Design the front cover of a vehicle's base. It holds the controls and must come off for service.

Datum: vehicle centre at floor level, x across, z up. Light strips flank it at x = ±157. The hood above ends at z = 212, 279.7 mm ahead of the centre. From there the outline runs down: 4 mm flat, R200 through 7° to vertical, 32 flat, R200 through 5° tucking in, 42 flat, R250 through 7°, 4 flat, then R46 inward. Stop 25 to 40 mm above the floor.

Fit these:
- lit button, 22 mm barrel, x = -110, z = 168
- stop button, 16 mm, x = 110, z = 168
- two 15 mm sensors, x = 8 and 28, z = 126
- a scanner at z = 104, centre 36 mm behind the outline, seeing 70° to each side
- two screws with 7.6 mm heads, x = ±128, z = 104, reached from outside; they hold the panel by a liner, 286 x 24 x 10 mm with a 236 x 14 mm window for the scanner, bonded behind it and centred at that height
- two tongues, bonded behind the top edge at x = ±60, which hold it under the hood

Indoor use, 200 a year.

The outline curves one way only, so the panel starts as flat 3 mm ABS. Slot and round holes are cut while it lies flat; then it is bent hot over a form and painted. Every opening falls on a flat of the outline, so barrels and collars seat squarely and bending does not pull the holes out of shape.

It is 313.4 mm wide, 0.3 mm clear of each light strip, and leaves a 0.5 mm seam under the hood. Its lower edge tucks in and ends about 31 mm above the floor.

The barrels get 0.2 mm of play: holes of 22.2, 16.2 and 15.2 mm.

One slot, 280 x 14 mm, serves both scanner and screws. Seventy degrees at 36 mm needs 198 mm of width; the rest makes room for the two heads, so no screw holes show. The heads pass through the slot and bear on the liner, which reaches 5 mm past the slot above and below and 3 mm at each end. About 17 mm of sheet is left beyond each end.

CAD program (CadQuery, mm):

```python
"""Front panel."""

import math
import cadquery as cq

BASE_TOP = 282
OUTLINE = [(4, 2400, 5.1), (4, 64, 77.9), (8, 200, 7), (32, 200, 5), (42, 250, 7), (4, 46, 78)]
SKIN_T, SKIN_HALF, SEAM = 3, 156.7, 0.5
TUCK = 30  # the panel stops this much short of the underside, along the outline
BUTTON_X, BUTTON_Z, BUTTON_D, STOP_D = 110, 168, 22, 16
SONAR_X, SONAR_Z, SONAR_D = (8, 28), 126, 15
SLOT_W, SLOT_H, SLOT_Z = 280, 14, 104


STRETCHES = [part for flat, r, turn in OUTLINE for part in ((flat, 0), (r * math.radians(turn), 1 / r))]  # length, curvature
STATIONS = [sum(length for length, _ in STRETCHES[:k]) for k in range(len(STRETCHES) + 1)]
PANEL_SEAM = (STATIONS[4] + STATIONS[5]) / 2
PANEL_END = STATIONS[-1] - TUCK


def on_outline(run, inset=0):
    """The point that lies so far along the side outline and so far inside it, and the outline's slope there."""
    y, z, slope = 0, BASE_TOP, 0
    for length, curve in STRETCHES:
        step = max(min(run, length), 0)
        chord = 2 * math.sin(step * curve / 2) / curve if curve else step
        y, z = y + chord * math.cos(slope + step * curve / 2), z - chord * math.sin(slope + step * curve / 2)
        slope, run = slope + step * curve, run - length
    return y - inset * math.sin(slope), z - inset * math.cos(slope), slope


def spot(run, inset=0):
    return on_outline(run, inset)[:2]


def follow(sketch, start, end, inset):
    """Draws the side outline between two runs, in either direction."""
    low, high = min(start, end), max(start, end)
    pieces = [(max(a, low), min(b, high), curve) for a, b, (_, curve) in zip(STATIONS, STATIONS[1:], STRETCHES)]
    pieces = [(a, b, curve) for a, b, curve in pieces if b - a > 1e-6]
    if start > end:
        pieces = [(b, a, curve) for a, b, curve in reversed(pieces)]
    for a, b, curve in pieces:
        if curve:
            sketch = sketch.threePointArc(spot((a + b) / 2, inset), spot(b, inset))
        else:
            sketch = sketch.lineTo(*spot(b, inset))
    return sketch


def band(plane, start, end, outer, inner):
    """A band along the side outline, between two insets."""
    sketch = cq.Workplane(plane).moveTo(*spot(start, outer))
    sketch = follow(sketch, start, end, outer).lineTo(*spot(end, inner))
    return follow(sketch, end, start, inner).close()


def on_front(x, z, inset=0):
    """A place on a flat of the front panel, facing out."""
    k = next(k for k in range(4, len(STRETCHES), 2) if spot(STATIONS[k + 1])[1] <= z <= spot(STATIONS[k])[1])
    _, top, slope = on_outline(STATIONS[k])
    y, height = spot(STATIONS[k] + (top - z) / math.sin(slope), inset)
    return cq.Plane(origin=(x, -y, height), xDir=(1, 0, 0), normal=(0, -math.sin(slope), math.cos(slope)))


side = cq.Plane(origin=(0, 0, 0), xDir=(0, -1, 0), normal=(-1, 0, 0))
panel = band(side, PANEL_SEAM + SEAM / 2, PANEL_END, 0, SKIN_T).extrude(SKIN_HALF, both=True)

for place, d in ((on_front(-BUTTON_X, BUTTON_Z), BUTTON_D), (on_front(BUTTON_X, BUTTON_Z), STOP_D), *((on_front(x, SONAR_Z), SONAR_D) for x in SONAR_X)):
    panel = panel.cut(cq.Workplane(place).circle(d / 2 + 0.1).extrude(2 * SKIN_T, both=True))

slot = cq.Sketch().rect(SLOT_W, SLOT_H).vertices().fillet(4).reset()
panel = panel.cut(cq.Workplane(on_front(0, SLOT_Z)).placeSketch(slot).extrude(2 * SKIN_T, both=True))

result = panel
```
